The deck joins a welding robot's base to its floor platform: it is welded between two rails whose inner faces stand 255 mm either side of the slewing axis and to a cross beam 400 mm behind that axis, with its top 50 mm above the floor and free room ahead up to 600 mm. The base, 225 mm in radius with a 250 mm wide tail to 395 mm behind, stands on it with three M16 screws on a 396 mm circle, one straight ahead, and with 22 mm locating sleeves that reach 5 mm down at the other two; from below, fitters must reach M8 screws with 13 mm heads on a 139 mm circle, after which a 210 mm cover closes the opening with six M5 screws on a 192 mm circle. It passes 2.5 kNm of tipping moment into four M16 floor anchors, at each of which it stands on a ring welded under it, 50 mm across and 25 mm high, indoors, and 1,200 are needed a year.

The deck has to hold threads, locate the base and stay flat under tipping, so I use one thick plate of weldable S235, laser-cut and then drilled, tapped and reamed in a jig.

- **Thickness:** 25 mm. Under the 5 mm sleeve bores and the cone that their drill leaves, about 18 mm of M16 thread remain, more than one diameter. The worst screw sees about 5 kN.
- **Outline:** 510 × 690 mm, which fills the width between the rails and ends 290 mm ahead of the axis, 65 mm past the base.
- **Opening:** 170 mm. The screw heads reach out to 152 mm, and the cover's M5 threads still stand 10.5 mm from the edge. They are blind, so the top stays closed.
- **Anchors:** 22 mm holes near the corners, 225 mm out at the rear and 150 mm out in front, clear of the base.
- **Edges:** the front edge, the anchor holes and the sleeve bores get a 0.5 mm chamfer; the other three sides disappear in welds. The opening gets the same chamfer above and below, as the laser leaves its edges sharp where the fitters' hands pass.

CAD program (build123d, mm):

```python
"""Deck. The slewing axis is the z axis, y points ahead, and z = 0 is the underside, 25 mm above the floor."""

import math
from collections import namedtuple
from build123d import *

Z = Vector(0, 0, 1)
Holes = namedtuple("Holes", "mouths way steps")
Sheet = namedtuple("Sheet", "thickness radius k bends", defaults=(0, 0, ()))
PITCH = {2.5: 0.45, 3: 0.5, 4: 0.7, 5: 0.8, 6: 1, 8: 1.25, 10: 1.5, 12: 1.75, 14: 1.5, 16: 2}


def polar(radius, angle, about=(0, 0)):
    return about[0] + radius * math.cos(math.radians(angle)), about[1] + radius * math.sin(math.radians(angle))


def circle_of(count, diameter, first=0):
    return [polar(diameter / 2, first + 360 * k / count) for k in range(count)]


def tapped(size, depth):
    return [("tap", size, depth), ("drill", round(size - PITCH[size] + 0.01, 1), depth + 2.5 * PITCH[size])]


def on_z(points, z):
    return [(a, b, z) for a, b in points]


EDGE_BREAK = 0.5  # on the cut edges that a hand meets, where the piece is too large to tumble
PLATFORM_WIDTH = 610
PLATFORM_Y = (-450, 810)
RAIL_WIDTH = 50
DECK_WIDTH = PLATFORM_WIDTH - 2 * RAIL_WIDTH
DECK_Y, DECK_PLATE = (PLATFORM_Y[0] + RAIL_WIDTH, 290), Sheet(25)
DECK_HATCH = 170
ANCHOR_HOLE = 22
HATCH_SCREWS = circle_of(6, 192)
ANCHORS = [(side * x, y) for side in (-1, 1) for x, y in ((225, -370), (150, 262))]  # for M16 floor anchors
BASE_BOLTS = circle_of(3, 396, 90)
GUIDED_BOLTS, GUIDE_SLEEVE, GUIDE_SUNK = BASE_BOLTS[1:], (17, 22, 12), 5  # two sleeves locate the base on the deck


def rounded(corners, plane=Plane.XY):
    """A polygon of (x, y, corner radius)."""
    with BuildSketch(plane) as sketch:
        with BuildLine():
            Polyline([c[:2] for c in corners], close=True)
        make_face()
        for x, y, radius in corners:
            if radius:
                fillet(sketch.vertices().sort_by_distance((x, y, 0))[0], radius)
    return sketch.sketch


def block(xs, ys, zs, edge=0, mode=Mode.ADD):
    """A block between limits, its edges rounded."""
    solid = Solid.make_box(*(abs(b - a) for a, b in (xs, ys, zs)), Plane((min(xs), min(ys), min(zs))))
    add(solid.fillet(edge, solid.edges()) if edge else solid, mode=mode)


def lead_ins(holes):
    """The chamfered mouths of bored and reamed steps, as (diameter, depth of the mouth, size)."""
    found, above = [], (None, math.inf, 0)
    for step in holes.steps:
        if step[0] in ("bore", "ream") and above[1] - step[1] > 5.5 and step[1] >= 8:
            found.append((step[1], above[2], 0.5))
        above = step
    return found


def drill(*groups, chamfers=True):
    """Cuts groups of holes; a drilled one ends in the drill's point."""
    tools = []
    for holes in groups:
        points, top = [(0, -1)], -1
        mouths = {diameter: (depth, size) for diameter, depth, size in lead_ins(holes) if chamfers}
        for kind, diameter, depth in holes.steps:
            radius = diameter / 2
            if diameter in mouths:
                level, size = mouths[diameter]
                points += [(radius + size, top), (radius + size, level), (radius, level + size), (radius, depth)]
            elif kind == "countersink":
                points += [(radius, top), (radius, 0), (radius - depth, depth)]
            else:
                points += [(radius, top), (radius, depth)]
            top = depth + 0.3 * (diameter - holes.steps[-1][1]) * (kind == "drill")
        points.append((0, top + 0.3 * diameter * (kind == "drill")))
        points = [(round(r, 4), 0, round(z, 4)) for r, z in points]
        tool = Solid.revolve(Face(Wire.make_polygon(list(dict.fromkeys(points)))), 360, Axis.Z)
        tools += [Plane(mouth, z_dir=holes.way).location * tool for mouth in holes.mouths]
    add(tools, mode=Mode.SUBTRACT)


def pierced(outline, *holes):
    """A blank with groups of round holes, (diameter, places)."""
    with BuildSketch() as sketch:
        add(outline)
        for diameter, places in holes:
            with Locations(list(places)):
                Circle(diameter / 2, mode=Mode.SUBTRACT)
    return sketch.sketch


def oblong(xs, ys, radius, plane=Plane.XY):
    return rounded([(xs[0], ys[0], radius), (xs[1], ys[0], radius), (xs[1], ys[1], radius), (xs[0], ys[1], radius)], plane)


DECK_HOLES = [Holes(on_z(BASE_BOLTS, DECK_PLATE.thickness), -Z, tapped(16, 30)),
              Holes(on_z(GUIDED_BOLTS, DECK_PLATE.thickness), -Z, [("ream", GUIDE_SLEEVE[1], GUIDE_SUNK), ("drill", GUIDE_SLEEVE[1] - 0.5, GUIDE_SUNK + 0.1)]),
              Holes(on_z(HATCH_SCREWS, 0), Z, tapped(5, 11)),
              Holes(on_z(ANCHORS, DECK_PLATE.thickness), -Z, [("countersink", ANCHOR_HOLE + 2 * EDGE_BREAK, EDGE_BREAK), ("drill", ANCHOR_HOLE, 26)])]


def deck_blank():
    return pierced(oblong((-DECK_WIDTH / 2, DECK_WIDTH / 2), DECK_Y, 5), (DECK_HATCH, [(0, 0)]), (ANCHOR_HOLE, ANCHORS))


with BuildPart() as part:
    block((-DECK_WIDTH, DECK_WIDTH), DECK_Y, (0, DECK_PLATE.thickness))
    chamfer(part.edges().filter_by(Axis.X).group_by(Axis.Y)[-1], EDGE_BREAK)  # the other three sides are welded
    extrude(deck_blank(), DECK_PLATE.thickness, dir=Z, mode=Mode.INTERSECT)
    chamfer(part.edges().filter_by(GeomType.CIRCLE).group_by(SortBy.RADIUS)[-1], EDGE_BREAK)  # both edges of the opening, for the fitters' hands
    drill(*DECK_HOLES)

result = part.part
```
